- Closes the motor half of an exoskeleton's left hip actuator and passes its torque to a flat strut.
- Datum: actuator axis; z outboard from the flange joint's middle; angles from the strut, anticlockwise seen from outboard.
- Bulkhead: rim 182 across, face at z 1; spigot 145.8 across, up to z 4; twelve 5.5 holes on a 170 circle from 0°; 3 mm dowels on that circle at ±15°, reaching z 3.
- Strut: 6 mm plate, 72 wide, with a head of radius 40 on the axis; outer face at z 118; M5 threads on a 64 circle every 45°, none at 0°. It goes in from the side.
- Socket bracket inside, at −70°: outer face at radius 73, M4 threads at z 10 and 92. Two plugs pass outward at z 33 and 69, each 33 (axial) by 16.
- A 12 mm guide bush crosses the wall at 0°, z 27.
- Contents reach radius 73 and z 110.5.
- 60 N m peak; 530 once, in a crash.
- 20 a year.

This is a round can with one closed end, and 20 a year won't pay for a die, so I turn it from a 6061 billet and mill the openings. The bore is 146, which slips over the 145.8 spigot and lies against the socket bracket. The wall is 3 mm, and so is the 182 flange.

The strut lies against the inside of the end wall, so the cup ends at z 124: 118 plus a 6 mm end. In a 530 N m crash the seven strut screws take 530 / (7 × 0.032) = 2.4 kN each, or 79 MPa of bearing on that 6 mm.

The strut enters through a slot 8 mm high, just under the end wall, which gives it 2 mm of play. The slot reaches 88° to each side.

One window of 71 × 18 passes both plugs with 1 mm round them. A 38 mm opening in the end takes the place of the eighth screw. Tumbling breaks the edges before painting.

The part in CadQuery (millimetres):

```python
"""Outer cup."""

import math
import cadquery as cq

PLATE = 6
LEAD = 0.5  # lead-in chamfer
CLEAR = {3: 3.4, 4: 4.5, 5: 5.5, 6: 6.6, 8: 9}  # clearance holes
DOWEL_PLAY = 0.1  # in the piece that slips over a dowel
LEFT, RIGHT = 1, -1
CUP_R = 76
CUP_WALL = 3
OUTER_L = 124
OUTER_END = 6
BORE_R = CUP_R - CUP_WALL
FLANGE_R, FLANGE_T, FLANGE_RING, FLANGE_BOLTS = 91, 3, 85, 12
RIM = 1  # half the bulkhead's rim, which lies between the cups' flanges
FLANGE_Z = RIM + FLANGE_T
END_RING = 32
OUTER_OPENING = (42, 38)
SLOT_W = 8
OUTER_SLOT = 88
SLOT_END_R, SLOT_PATH_R = 25, 82  # the slot's ends have a disc cutter's curve
SLOT_END_ANGLE = math.degrees(math.acos((CUP_R**2 + SLOT_PATH_R**2 - SLOT_END_R**2) / (2 * CUP_R * SLOT_PATH_R)))
STRUT_Z = OUTER_L - OUTER_END - PLATE
OUTER_SLOT_Z = STRUT_Z + PLATE - SLOT_W
DOWEL = (3, 6)
FLANGE_DOWEL_ANGLE = 15
FLANGE_DOWEL_DEPTH = DOWEL[1] / 2 - RIM + DOWEL_PLAY
PORT_ANGLE = -70
PORT_Z = {"Signal": 33, "Phase": 69}
PORT_MID, PORT_WINDOW, PORT_CORNER = sum(PORT_Z.values()) / 2, (71, 18), 3
PORT_SCREWS = 82
LOCK_Z = 27
BUSH_D = 12


def polar(r, angle):
    return r * math.cos(math.radians(angle)), r * math.sin(math.radians(angle))


def ring(r, count, start=0):
    return [polar(r, start + 360 * k / count) for k in range(count)]


def chamfered(corners):
    """The points of a closed outline whose corners are (r, z), or (r, z, chamfer)."""
    points = []
    for before, (r, z, *cut), after in zip(corners[-1:] + corners, corners, corners[1:] + corners[:1]):
        for other in (before, after) if cut else ():
            share = cut[0] / math.dist((r, z), other[:2])
            points.append((r + (other[0] - r) * share, z + (other[1] - z) * share))
        points += [] if cut else [(r, z)]
    return points


def arc_slot(r, width, middle, arc, z=0):
    """A round-ended slot's outline on a circle of radius r, over that many degrees."""
    start, end = middle - arc / 2, middle + arc / 2
    inner, outer = r - width / 2, r + width / 2

    def tip(angle, way):
        (x, y), (dx, dy) = polar(r, angle), polar(width / 2, angle + way * 90)
        return x + dx, y + dy

    return (
        cq.Workplane("XY", origin=(0, 0, z))
        .moveTo(*polar(inner, start))
        .threePointArc(polar(inner, middle), polar(inner, end))
        .threePointArc(tip(end, 1), polar(outer, end))
        .threePointArc(polar(outer, middle), polar(outer, start))
        .threePointArc(tip(start, -1), polar(inner, start))
        .close()
    )


def outward(r, angle, z):
    """A workplane round the z axis, with its normal pointing away from that axis and its x along it."""
    return cq.Workplane(cq.Plane(origin=(*polar(r, angle), z), xDir=(0, 0, -1), normal=(*polar(1, angle), 0)))


# a flanged cup with its mouth down
CUP_CORNERS = [
    (0, OUTER_L),
    (0, OUTER_L - OUTER_END),
    (BORE_R, OUTER_L - OUTER_END),
    (BORE_R, RIM, LEAD),
    (FLANGE_R, RIM),
    (FLANGE_R, FLANGE_Z, LEAD),
    (CUP_R, FLANGE_Z),
    (CUP_R, OUTER_L, LEAD),
]
FLANGE_DOWELS = [polar(FLANGE_RING, k * FLANGE_DOWEL_ANGLE) for k in (1, -1)]

side = LEFT

cup = cq.Workplane("XZ").polyline(chamfered(CUP_CORNERS)).close().revolve(360, (0, 0), (0, 1))
cup = cup.cut(
    arc_slot(SLOT_PATH_R, 2 * SLOT_END_R, 0, 2 * (OUTER_SLOT - SLOT_END_ANGLE), OUTER_SLOT_Z).extrude(SLOT_W)
)
cup = (
    cup.faces(">Z")
    .workplane(origin=(0, 0, OUTER_L))
    .pushPoints(ring(FLANGE_RING, FLANGE_BOLTS))
    .hole(CLEAR[5])
    .pushPoints(ring(END_RING, 8)[1:])
    .hole(CLEAR[5])
    .pushPoints([(OUTER_OPENING[0], 0)])
    .hole(OUTER_OPENING[1])
)
cup = cup.cut(
    cq.Workplane("XY", origin=(0, 0, RIM))
    .pushPoints(FLANGE_DOWELS)
    .circle((DOWEL[0] + DOWEL_PLAY) / 2)
    .extrude(FLANGE_DOWEL_DEPTH)
)

# the lock's bush
cup = cup.cut(outward(CUP_R, 0, LOCK_Z).circle(BUSH_D / 2).extrude(2 * CUP_WALL, both=True))

# the plugs' window
window = cq.Sketch().rect(*PORT_WINDOW).vertices().fillet(PORT_CORNER)
port = outward(CUP_R, PORT_ANGLE, PORT_MID)
cup = cup.cut(port.placeSketch(window).extrude(2 * CUP_WALL, both=True))
cup = cup.cut(
    outward(CUP_R, PORT_ANGLE, PORT_MID)
    .rarray(PORT_SCREWS, 1, 2, 1)
    .circle(CLEAR[4] / 2)
    .extrude(2 * CUP_WALL, both=True)
)

if side == RIGHT:
    cup = cup.mirror("XZ")

result = cup
```
